Cleaners empty a robot's waste daily through one rear drawer, without tools. Datum: floor, middle plane, and depth rearward from the robot's axis.
- Well: 125 mm wide, depth 69.5 to 148; runners at height 13, rails at 69.5.
- Three bins, 38 × 70 × 43.3 mm, pitch 38.4, centred at depth 112, tops at 57.5. Each has a notch 9 × 5 × 5 mm low in its rear; a reversed bin must show.
- Air enters each bin's front, 32 mm wide, heights 20 to 42.
- Filter above: 121 × 76.5 × 10 mm, one corner cut 4 mm, gasket 2 mm when squeezed.
- 4 mm foam at the well's front and rear rim, squeezed to 2.9. The rim is 132.6 mm wide, from height 10 to 72.4.
- Catches: 67 mm either side, 2.1 mm deep, 13 mm high, facing forward at depth 168, centred at height 53.
- Outside, continue a bumper of radius 185, 20 mm high, centred at height 53.
- 40 yearly.

Tray, air spouts, latches and handle would be four pieces if moulded simply. Sintered PA12 joins them in one, with no tooling to spread over 40 drawers.

The tray is 124.4 mm wide with 1.2 mm side walls. Three open spouts lead from its front to the bins. An 8 mm wide key behind each bin enters the notch; a reversed bin stands up on it and keeps the filter from closing. The filter's recess has the same cut corner, so the filter goes in one way up.

Each latch is a 1.4 mm thick, 12 mm high arm that catches by 1.4 mm. A web stops it after 3.2 mm of pinching, at about 1.5% strain, so a strong hand doesn't snap it. The handle carries on the bumper's hollow section but ends about 51 mm from the middle, which leaves the latch tips free to pinch.

The model, in CadQuery:

```python
"""Drawer. Carries the three bins, with the filter as their lid. It comes out at the rear when its two latches are pinched."""

import cadquery as cq

BUMPER_R = 175
BUMPER_Z = 53
BUMPER_T = 10
GROOVE_R = 169
FLOOR = 10
WALL = 1.4
AIR_LOW = 20
AIR_HIGH = 42
BIN_Y = 112
BIN_L = 70
BIN_W = 38
BIN_PITCH = 38.4
BIN_TOP = 57.5
WINDOW_W = 32
BIN_KEY = 5
FILTER_W = 121
FILTER_L = 76.5
FILTER_KEY = 4
WELL_W, WELL_FRONT, WELL_BACK, WELL_TOP = 125, 69.5, 148, 71
DRAWER_LOW, DRAWER_TOP, DRAWER_WALL, SEAL_GAP = 13, 67, 1.2, 2.9  # the latches squeeze both seals of the drawer by a good quarter
BAY_X = 67
LATCH_Y = 168
LATCH_H = 12
BARB = 1.4
LATCH_TRAVEL = 3.2
PULL_RIB_X = 40


def block(x0, x1, y0, y1, z0, z1):
    return cq.Workplane(origin=(x0, y0, z0)).box(x1 - x0, y1 - y0, z1 - z0, centered=False)


def bumper_arc(start, span, foot):
    """A length of the bumper's hollow section from the angle start, whose edges reach in to the radius foot."""
    t = BUMPER_T - WALL
    return (
        cq.Workplane("XZ")
        .moveTo(foot, BUMPER_Z + BUMPER_T)
        .lineTo(BUMPER_R, BUMPER_Z + BUMPER_T)
        .threePointArc((BUMPER_R + BUMPER_T, BUMPER_Z), (BUMPER_R, BUMPER_Z - BUMPER_T))
        .lineTo(foot, BUMPER_Z - BUMPER_T)
        .lineTo(foot, BUMPER_Z - t)
        .lineTo(BUMPER_R, BUMPER_Z - t)
        .threePointArc((BUMPER_R + t, BUMPER_Z), (BUMPER_R, BUMPER_Z + t))
        .lineTo(foot, BUMPER_Z + t)
        .close()
        .revolve(span, (0, 0), (0, 1))
        .rotate((0, 0, 0), (0, 0, 1), start)
    )


DRAWER_X, DRAWER_FRONT, FACE_X, FACE_Y = WELL_W / 2 - 0.3, WELL_FRONT + SEAL_GAP, BAY_X - 0.7, WELL_BACK + SEAL_GAP
BIN_XS, BIN_LOW = [k * BIN_PITCH for k in (-1, 0, 1)], DRAWER_LOW + DRAWER_WALL


def filter_outline(play=0.0, origin=(0, 0, 0)):
    """One corner is cut, so that the filter fits only with its gasket down."""
    x, y = (FILTER_W + play) / 2, (FILTER_L + play) / 2
    return (
        cq.Workplane("XY", origin=origin)
        .polyline([(-x, -y), (x, -y), (x, y - FILTER_KEY), (x - FILTER_KEY, y), (-x, y)])
        .close()
    )


inner, front, latch = DRAWER_X - DRAWER_WALL, DRAWER_FRONT + DRAWER_WALL, FACE_X - 0.3
bins_x, bins_y = BIN_PITCH + BIN_W / 2 + 0.4, BIN_L / 2 + 0.4

pull = bumper_arc(74, 32, GROOVE_R)  # it carries on the bumper's line
for s in (1, -1):
    rib = (
        cq.Workplane("YZ", origin=(s * PULL_RIB_X, 0, 0))
        .polyline([(FACE_Y, 30), (FACE_Y, 66), (164, BUMPER_Z + 9.5), (173, BUMPER_Z + 9), (173, BUMPER_Z - 9), (164, BUMPER_Z - 9.5)])
        .close()
        .extrude(0.7, both=True)
    )
    pull = pull.union(rib)

drawer = (
    block(-DRAWER_X, DRAWER_X, DRAWER_FRONT, FACE_Y, DRAWER_LOW, DRAWER_TOP)
    .union(block(-FACE_X, FACE_X, FACE_Y, FACE_Y + WALL, FLOOR, WELL_TOP + WALL))
    .cut(block(-inner, inner, front, FACE_Y, BIN_LOW, BIN_TOP - WALL))
    .cut(block(-bins_x, bins_x, BIN_Y - bins_y, BIN_Y + bins_y, BIN_TOP - WALL, BIN_TOP))
    .cut(filter_outline(0.8, (0, BIN_Y, BIN_TOP)).extrude(DRAWER_TOP - BIN_TOP))
    .union(block(-bins_x, bins_x, front, BIN_Y - bins_y, AIR_LOW - WALL, AIR_HIGH + WALL))  # spouts that reach the bins
)
for x in BIN_XS:
    drawer = drawer.cut(block(x - WINDOW_W / 2, x + WINDOW_W / 2, DRAWER_FRONT, BIN_Y, AIR_LOW, AIR_HIGH))
    drawer = drawer.union(block(x - 4, x + 4, BIN_Y + bins_y - BIN_KEY, FACE_Y, BIN_LOW, BIN_LOW + BIN_KEY - 0.4))  # a bin that is turned round stands up on this key
drawer = drawer.union(pull)
for s in (1, -1):
    arm = [(latch - WALL, FACE_Y), (latch, FACE_Y), (latch, LATCH_Y - 6), (BAY_X + BARB, LATCH_Y - 1), (BAY_X + BARB, LATCH_Y), (latch, LATCH_Y), (latch, LATCH_Y + 11), (latch - WALL, LATCH_Y + 11)]
    stop = [(PULL_RIB_X, FACE_Y), (latch - WALL - LATCH_TRAVEL / 2, FACE_Y), (latch - WALL - LATCH_TRAVEL, LATCH_Y + 5), (PULL_RIB_X, LATCH_Y + 5)]  # a web that the pinched latch bottoms on
    for corners, high in ((arm, LATCH_H), (stop, WALL)):
        drawer = drawer.union(
            cq.Workplane("XY", origin=(0, 0, BUMPER_Z))
            .polyline([(s * x, y) for x, y in corners])
            .close()
            .extrude(high / 2, both=True)
        )

result = drawer
```
